- 2,000 a year, for a 50 mm bore air cylinder with 30 mm stroke. An outside slide takes all side loads.
- Datum: rear stop face, z = 0. The end stops are 57 mm apart; the front one is a ring from 23.8 to 32 mm.
- Barrel: honed and hard anodised, with a flat floor and a 2 mm root radius. A 2 mm air outlet in the wall is centred at z = 1.5 when the piston is fully back, and another 3 mm behind its front face when fully forward. Neither may be covered.
- Rod: 20 mm, shoulder at z = 24, with an M14 x 1 stud 17 mm long below it.
- To carry: two seals 50 x 41 x 2.8, centred at z = 7.5 and 19.5, and between them a slit magnet ring 49 x 41 x 4.8.
- Force at 10 bar: 1,963 N forward, 1,649 N back. It must start at 0.5 bar.

With 57 mm between stops and 30 mm of stroke, the piston is 27 mm long. It is turned from 6061-T6 bar, lands, grooves and rod seat in one chucking.

The lands are 49.8 mm. Side loads go elsewhere, so they run greased in the hard barrel without a wear ring. Both ends are turned down to 44 mm, for 3 mm at the rear and 4 mm at the front, which keeps the outlets open at each stop.

The rear face is dished 0.5 mm deep over 36 mm, so it lands on a ring near the barrel, at 1,649 N / 390 mm² = 4.2 MPa. An 8 mm slot across that ring lets starting air reach the dish.

The rod's hole is blind, so no air can leak along the thread. A 20 mm counterbore, 3 mm deep, centres the piston on the rod's own diameter. The 41 mm grooves are 3 mm wide for the seals and 5 mm for the magnet.

The model, in build123d:

```python
"""Piston."""

from build123d import *

BORE_D = 50
ROD_D = 20
PISTON_L = 27
EDGE = 0.4  # chamfer on mouths and rims
ROOT_R = 0.5  # root of turned shoulders
SEAL_PITCH = 12
PISTON_D = BORE_D - 0.2
SKIRT_D = 44  # both ends are turned down to clear the end outlets
SKIRT_L = (4, 3)  # front, rear
DISH_D = 36  # the piston lands on a ring close to the barrel, where the rear wall is stiff
DISH_DEPTH = 0.5
DISH_SLOT_W = 8  # lets the starting air across that ring
PISTON_GROOVE_D = 41
PISTON_GROOVE_W = 3
SEAL_AT = ((PISTON_L - SEAL_PITCH) / 2, (PISTON_L + SEAL_PITCH) / 2)
MAGNET_GROOVE_W = 5
PILOT_L = 3  # the rod's own diameter centres the piston
PISTON_TAP_L = 22.5  # to the tap's tip
PISTON_DRILL_L = 24
STUD_THREAD = 14  # M14 x 1
STUD_PITCH = 1
PISTON_DRILL_D = STUD_THREAD - STUD_PITCH
UP = (Align.CENTER, Align.CENTER, Align.MIN)
DOWN = (Align.CENTER, Align.CENTER, Align.MAX)


def half_section(*points):
    """Half of a round piece's section, from (diameter, height) corners."""
    with BuildSketch(Plane.XZ, mode=Mode.PRIVATE) as section:
        with BuildLine():
            Polyline([(d / 2, z) for d, z in points], close=True)
        make_face()
    return section.sketch


def groove(inner_d, outer_d, start, width):
    """Section of a square groove."""
    return half_section((inner_d, start), (outer_d, start), (outer_d, start + width), (inner_d, start + width))


def rim(part, d, z):
    """The round edge of that diameter at that height."""
    circles = part.edges().filter_by(GeomType.CIRCLE)
    return [e for e in circles if abs(2 * e.radius - d) < 1e-4 and (e.arc_center - Vector(0, 0, z)).length < 1e-4]


land = (SKIRT_L[1], PISTON_L - SKIRT_L[0])
with BuildPart() as piston:
    outside = half_section((0, 0), (SKIRT_D, 0), (SKIRT_D, land[0]), (PISTON_D, land[0]), (PISTON_D, land[1]), (SKIRT_D, land[1]), (SKIRT_D, PISTON_L), (0, PISTON_L))
    revolve(outside, Axis.Z)
    for z in SEAL_AT:
        revolve(groove(PISTON_GROOVE_D, BORE_D, z - PISTON_GROOVE_W / 2, PISTON_GROOVE_W), Axis.Z, mode=Mode.SUBTRACT)
    revolve(groove(PISTON_GROOVE_D, BORE_D, (PISTON_L - MAGNET_GROOVE_W) / 2, MAGNET_GROOVE_W), Axis.Z, mode=Mode.SUBTRACT)

    # the rod's hole is blind, so that no air passes the thread
    with Locations((0, 0, PISTON_L)):
        Cylinder(ROD_D / 2, PILOT_L, align=DOWN, mode=Mode.SUBTRACT)
        Cylinder(STUD_THREAD / 2, PISTON_TAP_L, align=DOWN, mode=Mode.SUBTRACT)
        Cylinder(PISTON_DRILL_D / 2, PISTON_DRILL_L, align=DOWN, mode=Mode.SUBTRACT)
    chamfer([e for z in land for e in rim(piston, PISTON_D, z)] + rim(piston, SKIRT_D, 0) + rim(piston, SKIRT_D, PISTON_L) + rim(piston, ROD_D, PISTON_L), EDGE)
    fillet([e for z in land for e in rim(piston, SKIRT_D, z)], ROOT_R)

    # the stop face is dished, and slotted across
    Cylinder(DISH_D / 2, DISH_DEPTH, align=UP, mode=Mode.SUBTRACT)
    Box(BORE_D, DISH_SLOT_W, DISH_DEPTH, align=UP, mode=Mode.SUBTRACT)

result = piston.part
```
